The soft outside of a C13 mains connector forms its plug-in nose, its hand grip and its cord anchor.

Datum: centre of the mating face, z = 0, cord toward +z, earth toward +y.
- Nose (standard): 23 x 15.8 mm, 18 mm long, 4.6 mm chamfers at +y. It enters a 24.25 x 16.3 mm recess.
- Pins, 2 x 4 mm, enter at (-7, -2), (0, 2), (7, -2).
- Rigid contact housing inside: z = 1.8 to 27, 20.9 mm wide, y = -6.7 to 2.8, with a 7.4 mm wide hump to y = 6.8. Its front slots are 2.9 x 5.4 mm, and its cap, on the -y side, has a 1.3 mm hole, 1 mm deep, at x = 0, z = 14.5. It has to be held still during manufacture.
- Three 2.4 mm cores leave its rear at (-7, 0), (0, 4), (7, 0) and run to a 7 mm PVC sheath that starts at z = 39.
- Loads: 60 N pull on the cord; up to 50 N by hand to unplug; the cord may hang at 90°.
- At most 32 x 24 mm across, ending before z = 75.
- Inlet pins may reach 70 °C; 500,000 a year.

Flexible PVC moulded over the shut housing fuses to the PVC sheath, so the cord's pull bypasses the contacts. The unslotted band round the sheath is about 6 mm long, or 130 mm²: 0.5 MPa at 60 N.

The nose leaves about 1 mm of cover over the housing. Its openings are 3.2 x 5.8 mm, slightly larger than the slots behind, so shouldered blades in the mould can carry the housing. Two pins steady it from above and below and leave small holes.

To unplug it, fingers need an edge. The grip narrows from 26 to 17.6 mm, then a 20.6 mm flange stands 1.5 mm proud on each side. Nine low ribs cross each broad face.

The tail ends at z = 66. Five slots enter from alternate sides and stop 0.8 mm short of the axis, which spreads a bend along the cord. Sides and slots are drafted from the mid plane.

The model, in FreeCAD:

```python
"""Connector body."""

from math import cos, radians, sin, tan

import FreeCAD as App
import Part
from FreeCAD import Vector

NOSE_W, NOSE_H, NOSE_L, NOSE_KEY, NOSE_R = 23, 15.8, 18, 4.6, 3
POLE_PITCH, EARTH_OFFSET = 14, 4
FUNNEL = 2
MOUTH_W, MOUTH_H = 3.2, 5.8  # in the PVC skin
POLES = [(-POLE_PITCH / 2, -EARTH_OFFSET / 2), (0, EARTH_OFFSET / 2), (POLE_PITCH / 2, -EARTH_OFFSET / 2)]
EARTH = 1  # its place among the poles
DRAFT = 0.6
BODY_DRAFT = 1.5
EDGE_R = 0.8
CORD_D = 7
CORE_D, LAY_R, LAY_ANGLES = 2.4, 1.5, (210, 90, 330)
SHEATH_Z = 39  # where the sheath begins
CONNECTOR_SLACK = (3.7, 0)
GRIP_ROWS = [(NOSE_L, 26, 17, 2.5), (22, 25.9, 16.8, 2.5), (26, 24.4, 16.2, 2.5), (30, 21, 15.1, 2.5),
             (34, 18, 14, 2.5), (37.5, 17.6, 13.4, 2.5)]
FLANGE_ROWS = [GRIP_ROWS[-1], (39.2, 20.6, 15.8, 2), (40.4, 20.6, 15.8, 2), (43, 14.8, 14.6, 6)]
RIB_Z, RIB_PITCH, RIBS, RIB_L, RIB_STEP, RIB_W = 26, 1.25, 9, 10.8, 0.45, 0.6
TAIL_D, TAIL_TIP_D, CONNECTOR_L = 14.4, 12.4, 66
SLOT_Z, SLOTS, SLOT_REACH = 45.7, 5, -0.8
DIMPLE_D, DIMPLE_Z = 1.3, 14.5
BACK_DIMPLE_Z = 22
SLOT_PITCH, SLOT_W, SLOT_DRAFT, RIB_H = 4, 1, 4.2, 0.3
WIRE_Y = 2
HOUSING_W, HOUSING_Y, HUMP_W, HUMP_Y, HOUSING_R, RIM_Y = 20.9, 2.8, 7.4, 6.8, 2, -5.5
HOUSING_Z, HOUSING_END = 1.8, 27
STOP_R = 1.4
GLAND_D, GLAND_L = 2.2, 2.5  # squeezes a core's insulation
CAP_W, CAP_T, CAP_R, PIN_HOLE_L = 20.4, 1.2, 1.1, 1


def slope(degrees):
    return tan(radians(degrees))


def rounded(corners, z=0):
    """A closed outline at height z through corners given as (x, y, radius)."""
    points = [Vector(x, y, z) for x, y, _ in corners]
    bends = []
    for i, (_, _, r) in enumerate(corners):
        p = points[i]
        back = (points[i - 1] - p).normalize()
        ahead = (points[(i + 1) % len(points)] - p).normalize()
        half = back.getAngle(ahead) / 2
        middle = p + (back + ahead).normalize() * (r / sin(half) - r)
        bends.append((p + back * (r / tan(half)), middle, p + ahead * (r / tan(half)), r))
    edges = []
    for i, (start, middle, end, r) in enumerate(bends):
        if r:
            edges.append(Part.Arc(start, middle, end).toShape())
        edges.append(Part.LineSegment(end, bends[(i + 1) % len(bends)][0]).toShape())
    return Part.Wire(edges)


def slot_outline(length, width, centre):
    """A slot along x, in a plane square to y."""
    u, r = (length - width) / 2, width / 2
    a, b = centre + Vector(-u, 0, r), centre + Vector(u, 0, r)
    c, d = centre + Vector(u, 0, -r), centre + Vector(-u, 0, -r)
    return Part.Wire([
        Part.LineSegment(a, b).toShape(),
        Part.Arc(b, centre + Vector(u + r, 0, 0), c).toShape(),
        Part.LineSegment(c, d).toShape(),
        Part.Arc(d, centre - Vector(u + r, 0, 0), a).toShape(),
    ])


def round_foot(shape):
    """Rounds the edges of the lowest face."""
    foot = min(shape.Faces, key=lambda f: f.CenterOfMass.z)
    return shape.makeFillet(EDGE_R, foot.Edges)


def keyed(w, h, key, r, draft=0):
    """The coupler's outline, with two chamfered corners on the earth side."""
    x, y, lean = w / 2, h / 2, slope(draft)
    side = [(x - y * lean, -y, r), (x, 0, 0), (x - (y - key) * lean, y - key, r * 0.7), (x - key, y, r * 0.7)]
    return rounded([*side, *[(-u, v, q) for u, v, q in side[::-1]]])


def grip_section(z, w, h, r):
    """A rounded oblong whose sides lean in from the parting plane."""
    x, y = w / 2 - h / 2 * slope(BODY_DRAFT), h / 2
    return rounded([(x, -y, r), (w / 2, 0, 0), (x, y, r), (-x, y, r), (-w / 2, 0, 0), (-x, -y, r)], z)


def rib(length, width, y, z):
    """A low grip rib on the face at height y."""
    inset = 2 * 2 * RIB_H * slope(15)
    foot = slot_outline(length, width + 0.2, Vector(0, y - RIB_H, z))
    top = slot_outline(length - inset, width + 0.2 - inset, Vector(0, y + RIB_H, z))
    return Part.makeLoft([foot, top], True, True)


def tail(z0, z1, d0, d1, first, count, reach, side):
    """The bend relief: a cone with slots that enter from the two sides in turn."""
    relief = Part.makeCone(d0 / 2, d1 / 2, z1 - z0, Vector(0, 0, z0))
    relief = relief.makeFillet(EDGE_R, [max(relief.Edges, key=lambda e: e.CenterOfMass.z)])
    growth = 2 * d0 * slope(SLOT_DRAFT)
    for k in range(count):
        x = side * (-1) ** k * (d0 / 2 - reach)
        z = first + k * SLOT_PITCH
        for way in (-1, 1):
            inner = slot_outline(d0, SLOT_W, Vector(x, 0, z))
            outer = slot_outline(d0 + growth, SLOT_W + growth, Vector(x, way * d0, z))
            relief = relief.cut(Part.makeLoft([inner, outer], True, True))
    return relief


def lay(k):
    """Where the core of pole k lies in the sheath."""
    return LAY_R * cos(radians(LAY_ANGLES[k])), LAY_R * sin(radians(LAY_ANGLES[k]))


def connector_core(k, d=CORE_D):
    """A core, of diameter d, from its pole into the sheath and on to the end of the tail."""
    x, y = POLES[k]
    start = Vector(x, y + WIRE_Y, HOUSING_END)
    end = Vector(*lay(k), SHEATH_Z)
    knees = [start, end]
    if k == EARTH:
        knees = [start, (start + end) * 0.5 + Vector(*CONNECTOR_SLACK, 0), end]
    edges = []
    for a, b in zip(knees, knees[1:]):
        # an S of two equal arcs, upright at both ends
        middle = (a + b) * 0.5
        chord = middle - a
        length = chord.Length
        bend = a + (chord + Vector(0, 0, length)) * (length / 2 / (length + chord.z))
        edges.append(Part.Arc(a, bend, middle).toShape())
        edges.append(Part.Arc(middle, a + b - bend, b).toShape())
    edges.append(Part.makeLine(end, Vector(*lay(k), CONNECTOR_L)))
    path = Part.Wire(edges)
    return path.makePipeShell([Part.Wire([Part.makeCircle(d / 2, start)])], True, False)


def cord_end(end):
    """The stripped end of the cable as it lies in a mould."""
    cord = Part.makeCylinder(CORD_D / 2, end - SHEATH_Z + 20, Vector(0, 0, SHEATH_Z))
    for k in range(3):
        cord = cord.fuse(connector_core(k))
    return cord


def long_edges(shape, y, reach):
    """The edges along z at height y, less than reach from the middle."""
    return [
        e for e in shape.Edges
        if e.BoundBox.ZLength > 20 and abs(e.CenterOfMass.y - y) < 0.1 and abs(e.CenterOfMass.x) < reach
    ]


def slab(width, y, r):
    """A drafted block from the plane of the housing's rim to y, where its long edges are rounded by r."""
    x = width / 2
    (y0, in0), (y1, in1) = sorted([(RIM_Y, 0), (y, abs(y - RIM_Y) * slope(DRAFT))])
    block = Part.makeWedge(
        -x + in0, y0, HOUSING_Z + in0, HOUSING_Z + in1, -x + in1,
        x - in0, y1, HOUSING_END - in0, HOUSING_END - in1, x - in1,
    )
    return block.makeFillet(r, long_edges(block, y, width))


def glands():
    """Where the poles' cores leave the housing."""
    return [
        Part.makeCylinder(GLAND_D / 2, GLAND_L, Vector(x, y + WIRE_Y, HOUSING_END - GLAND_L))
        for x, y in POLES
    ]


def make_contact_housing():
    """The outside of the housing."""
    housing = slab(HOUSING_W, HOUSING_Y, HOUSING_R).fuse(slab(HUMP_W, HUMP_Y, HOUSING_R)).removeSplitter()
    return housing.makeFillet(STOP_R, long_edges(housing, HOUSING_Y, HUMP_W / 2))


def dimples():
    """Left by the mould's two pins: one stands in a hole in the cap, the other bears on the housing's back."""
    pins = []
    for y, z, way in ((RIM_Y - CAP_T + PIN_HOLE_L, DIMPLE_Z, -1), (HUMP_Y, BACK_DIMPLE_Z, 1)):
        pins.append(Part.makeCone(
            DIMPLE_D / 2, DIMPLE_D / 2 + 3 * slope(3), 3, Vector(0, y, z), Vector(0, way, 0)
        ))
    return pins


def mouths():
    """The openings in the skin are wider than the housing's slots: the mould's blades have shoulders that the housing stands on."""
    depth = HOUSING_Z + 0.2
    growth = 2 * depth * slope(FUNNEL)
    u, v = MOUTH_W / 2, MOUTH_H / 2
    wide_u, wide_v = u + growth / 2, v + growth / 2
    openings = []
    for x, y in POLES:
        opening = Part.makeWedge(-wide_u, 0, -wide_v, -v, -u, wide_u, depth, wide_v, v, u)
        opening.rotate(Vector(0, 0, 0), Vector(1, 0, 0), 90)
        opening.translate(Vector(x, y, 0))
        openings.append(opening)
    return openings


def connector_form():
    """The outside of the connector body."""
    grip = Part.makeLoft([grip_section(*row) for row in GRIP_ROWS], True, False, False, 8)
    grip = round_foot(grip)
    base, reach = NOSE_L + 0.01, 20
    rise = base + reach * slope(DRAFT)
    outline = [(0, base), (reach, rise), (reach, 0), (-reach, 0), (-reach, rise), (0, base)]
    below = Part.Face(Part.makePolygon([Vector(-reach, y, z) for y, z in outline]))
    grip = grip.cut(below.extrude(Vector(2 * reach, 0, 0)))
    flange = Part.makeLoft([grip_section(*row) for row in FLANGE_ROWS], True, True)

    # C13 boss
    form = Part.Face(keyed(NOSE_W, NOSE_H, NOSE_KEY, NOSE_R, DRAFT)).extrude(Vector(0, 0, NOSE_L + 1))
    form = round_foot(form)
    form = form.fuse(grip).fuse(flange)
    for k in range(RIBS):
        z = RIB_Z + k * RIB_PITCH
        ray = Part.makeLine(Vector(0, 0, z), Vector(0, reach, z))
        height = ray.common(grip).Length
        ridge = rib(RIB_L - k * RIB_STEP, RIB_W, height, z)
        form = form.fuse(ridge).fuse(ridge.mirror(Vector(0, 0, 0), Vector(0, 1, 0)))
    form = form.fuse(tail(FLANGE_ROWS[-1][0], CONNECTOR_L, TAIL_D, TAIL_TIP_D, SLOT_Z, SLOTS, SLOT_REACH, 1))
    for opening in mouths() + dimples():
        form = form.cut(opening)
    return form


def connector_insert():
    """What lies in the connector's mould: the shut housing and the end of the cable."""
    housing = make_contact_housing().fuse(slab(CAP_W, RIM_Y - CAP_T, CAP_R))
    for gland in glands():
        housing = housing.fuse(gland)
    return housing.fuse(cord_end(CONNECTOR_L))


result = connector_form().cut(connector_insert()).removeSplitter()
Part.show(result)
```
